Linking palm and thumb tip of a prosthetic hand, this piece turns 0 to 90° on a 5 mm pin at x 0, z 0 (z to its back) in a slot 6.2 mm wide, and carries the tip's 5 mm pin at x 32 in a fork with an equal slot, 15.5 mm wide overall. The tip turns 0 to 90° too, and must stop against this piece both ways: its fork ends 6 mm behind its pin, square above and round below, and its underside lies 6 mm under the pin. The palm's nose is round to 6.5 mm about the first pin. The palm's opening stop is a face at x 0 from z 7.1 to 8.9, with a band post above it; its closing stop, seen from the shut segment, runs from x 6.4, z −1.1 to x 5.3, z −7.2, and 18 mm of width are free. Latex bands 1.2 mm thick lie at z 8 behind and 6.4 in front, a 0.6 mm line passes below both pins, their barbs need 2.4 mm keyways (55° forward of straight down at the rear, up and 25° back in front), and 25 N bend the thumb back at x 58; 20 a year.

A 5.6 mm tongue at each end turns on its pin in a 5.4 mm bore, with 0.3 mm free on each side. The body between them narrows from 17 to 15.5 mm, to match the tip. It is PLA, printed on its flat underside with the tongues upright.

Bent back, the segment leans on the rear tongue's upright face and the foot of its band post: 25 × 58 / 8 = 181 N on about 7.6 mm², or 24 MPa. The post is set back higher up, so the force can't pry it off. A slanted heel under the body meets the closing stop.

The line runs in a 1.8 mm groove round both tongues and through a guide closed by a 1.4 mm floor. The guide starts at x 14. As the thumb shuts, the line spans freely from the palm to that point and moves away from the pin, so its lever grows toward the grip.

The model, in CadQuery:

```python
"""Thumb segment."""

import math
import cadquery as cq

KNUCKLE_R = 6.5                      # also the height of the knuckle pins
MIDDLE_R = 6
KNUCKLE_BEND = 80                    # the fingers' bend, from which the heel is laid out; the thumb turns 90
THUMB_DROP = 55
THUMB_SEGMENT_L = 32
TONGUE_W = 5.6
SIDE_PLAY = 0.3                      # beside each tongue
SLOT_W = TONGUE_W + 2 * SIDE_PLAY
SWING_PLAY = 0.6                     # round each nose: more than the 0.35 that a loaded link floats on its pin
STOP_GAP = 0.05
PIN_D = 5
BORE_PLAY = 0.4                      # on the diameter, where a tongue turns
BORE_D = PIN_D + BORE_PLAY
SEAT_PLAY = 0.3                      # on the diameter and round the head, where the pin stands still
LATCH_H = 2
PIN_LEAN = 25                        # of the pins in tips and wrist, so that the load is square to their flats and passes by their latches
LATCH_DOWN, LATCH_UP = 90, -90 - PIN_LEAN
BARB = 0.45
LEAD_IN = 0.4
POST_W, POST_HOOK = 3.4, 0.7
BUTT_RELIEF = 0.2                    # the posts butt only at their feet, so that a finger bent back doesn't pry them off
KNUCKLE_SEAT, MIDDLE_SEAT = 8, 6.4             # the floors that the bands lie on
KNUCKLE_POST = (8, STOP_GAP, 10.4, 11.2, 0.3)
MIDDLE_POST = (-4, 4.4, 9.8, 9.8, 1)
NOTCH_X = 9.4
THUMB_SEGMENT_W = (17, 15.5)
SEGMENT_TOP = (10.5, 8.7)
SEGMENT_BROW = (4.3, 10)             # where the rear face meets the back
SEGMENT_WAIST = 0.3
KNUCKLE_DRUM_R, MIDDLE_DRUM_R = 4.6, 3.6   # floor of the groove round each tongue
GROOVE_W = 1.8
GUIDE_FLOOR = 1.4                    # closes the groove under the segment
GUIDE_END = 2                        # short of the front pin, and rounded for the line
THUMB_GUIDE_X = 14


def sin(degrees):
    return math.sin(math.radians(degrees))


def cos(degrees):
    return math.cos(math.radians(degrees))


HEEL_X = KNUCKLE_R * (1 - cos(KNUCKLE_BEND)) / sin(KNUCKLE_BEND) + STOP_GAP   # meets the palm's closing stop when the thumb is shut


def post(seat, hook, butt, hook_top, butt_top, butt_r):
    """A band post on its seat. One end overhangs as a hook; the other is the butt."""
    way = math.copysign(1, hook - butt)
    hook_side, butt_side = (">X", "<X") if way > 0 else ("<X", ">X")
    foot, crown = (hook - way * POST_HOOK, butt), (hook, butt + way * BUTT_RELIEF)
    plans = []
    for z, (end, back) in ((seat - 0.3, foot), (seat + 0.9, foot), (seat + 1.8, crown), (butt_top + 1, crown)):
        plan = (
            cq.Sketch()
            .push([((end + back) / 2, 0)])
            .rect(abs(end - back), POST_W)
            .reset()
            .vertices(hook_side)
            .fillet(POST_W / 2 - 0.1)
            .reset()
            .vertices(butt_side)
            .fillet(butt_r)
            .reset()
        )
        plans.append(plan.moved(cq.Location(cq.Vector(0, 0, z))))
    slope = cq.Plane(
        origin=(butt, 0, butt_top),
        xDir=(0, 1, 0),
        normal=((butt_top - hook_top) / (hook - butt), 0, 1),
    )
    return (
        cq.Workplane("XY")
        .placeSketch(*plans)
        .loft(ruled=True)
        .cut(cq.Workplane(slope).rect(20, 40).extrude(5))
        .faces(">Z")
        .edges()
        .chamfer(0.25)
    )


def rounded_section(width, top, bottom, top_r, bottom_r):
    """A digit's cross-section: round on its back, nearly square on its pad."""
    return (
        cq.Sketch()
        .push([(0, (top + bottom) / 2)])
        .rect(width, top - bottom)
        .reset()
        .vertices(">Y")
        .fillet(top_r)
        .reset()
        .vertices("<Y")
        .fillet(bottom_r)
        .reset()
        .wires()
        .val()
    )


def bore(diameter, y0, y1):
    """A pin's bore along y, with a lead-in at each mouth."""
    r = diameter / 2
    return (
        cq.Workplane("XY")
        .polyline([(0, y0), (r + LEAD_IN, y0), (r, y0 + LEAD_IN), (r, y1 - LEAD_IN), (r + LEAD_IN, y1), (0, y1)])
        .close()
        .revolve(360, (0, 0), (0, 1))
    )


def keyway(length):
    """Lets the barb pass through a bore, on the side that the load doesn't press on"""
    return cq.Workplane("XY").box(PIN_D / 2 + BARB + SEAT_PLAY, length, LATCH_H + BORE_PLAY, centered=(False, True, True))


length = THUMB_SEGMENT_L
widths = THUMB_SEGMENT_W
guide_x = THUMB_GUIDE_X
drop = THUMB_DROP

front = length - MIDDLE_R - STOP_GAP
rear = SEGMENT_BROW[0] - 1

# body
sections = []
for share, waist in ((0, 0), (0.6, SEGMENT_WAIST), (1, 0)):
    width = widths[0] + share * (widths[1] - widths[0]) - waist
    top = SEGMENT_TOP[0] + share * (SEGMENT_TOP[1] - SEGMENT_TOP[0])
    section = rounded_section(width, top, -KNUCKLE_R - 0.6, 0.45 * width, 2)
    plane = cq.Plane.named("YZ", (rear + share * (front - rear), 0, 0))
    sections.append(section.moved(plane.location))
part = cq.Workplane(obj=cq.Solid.makeLoft(sections))
part = part.cut(cq.Workplane("XY", origin=(0, 0, -KNUCKLE_R)).rect(100, 100).extrude(-5))

# the heel stops the knuckle shut; the front face stops the tip both ways
side = cq.Workplane("XZ", origin=(0, widths[0], 0))
heel = (
    side.polyline([(0, -KNUCKLE_R), (HEEL_X, -KNUCKLE_R), (KNUCKLE_R + 0.4, 1), SEGMENT_BROW, (SEGMENT_BROW[0] - 0.3, 11), (0, 11)])
    .close()
    .extrude(2 * widths[0])
)
part = part.cut(heel)
for x, r in ((0, KNUCKLE_R), (length, MIDDLE_R)):
    part = part.cut(cq.Workplane("XZ", origin=(x, widths[0], 0)).circle(r + SWING_PLAY).extrude(2 * widths[0]))

# tongues, with a 45 degree foot on the bed
foot = KNUCKLE_R * cos(45)
tongues = (
    cq.Sketch()
    .circle(KNUCKLE_R)
    .push([(length, 0)])
    .circle(MIDDLE_R)
    .reset()
    .polygon([
        (-foot, -foot), (KNUCKLE_R - 2 * foot, -KNUCKLE_R), (length + 2 * MIDDLE_R * cos(45) - KNUCKLE_R, -KNUCKLE_R),
        (length + MIDDLE_R * cos(45), -MIDDLE_R * cos(45)), (length + MIDDLE_POST[1], 0), (length + MIDDLE_POST[1], MIDDLE_SEAT), (NOTCH_X, MIDDLE_SEAT),
        (NOTCH_X, KNUCKLE_SEAT), (STOP_GAP, KNUCKLE_SEAT), (STOP_GAP, 0), (-foot, -foot),
    ])
    .clean()
)
part = part.union(cq.Workplane("XZ", origin=(0, TONGUE_W / 2, 0)).placeSketch(tongues).extrude(TONGUE_W))

# notch for the band, and the posts
notch = (
    cq.Workplane("XY", origin=(0, 0, KNUCKLE_SEAT))
    .rect(2 * NOTCH_X, SLOT_W)
    .extrude(5)
    .edges("|Z")
    .fillet(2.4)
)
part = (
    part.cut(notch)
    .union(post(KNUCKLE_SEAT, *KNUCKLE_POST))
    .union(post(MIDDLE_SEAT, *MIDDLE_POST).translate((length, 0, 0)))
)

# pin bores
for x, turn in ((0, LATCH_DOWN - drop), (length, LATCH_UP)):
    part = part.cut(bore(BORE_D, -TONGUE_W / 2, TONGUE_W / 2).translate((x, 0, 0)))
    part = part.cut(keyway(SLOT_W).rotate((0, 0, 0), (0, 1, 0), turn).translate((x, 0, 0)))

# the line's groove round both tongues, bridged under the body
guide_l = length - guide_x - GUIDE_END
bridge = (
    cq.Workplane("XY")
    .box(guide_l, 2 * GROOVE_W, 5)
    .edges("|Y")
    .fillet(0.9)
    .translate((guide_x + guide_l / 2, 0, -KNUCKLE_R + GUIDE_FLOOR - 2.5))
)
groove = (
    cq.Workplane("XZ", origin=(0, GROOVE_W / 2, 0))
    .polyline([(-9, -9), (length + 9, -9), (length + 9, 1), (length, -1), (0, -1), (-9, 6)])
    .close()
    .extrude(GROOVE_W)
    .pushPoints([(length / 2, 0)])
    .slot2D(length + 2 * MIDDLE_DRUM_R, 2 * MIDDLE_DRUM_R)
    .cutBlind(GROOVE_W)
    .pushPoints([(0, 0)])
    .circle(KNUCKLE_DRUM_R)
    .cutBlind(GROOVE_W)
    .cut(bridge)
)

result = part.cut(groove)
```
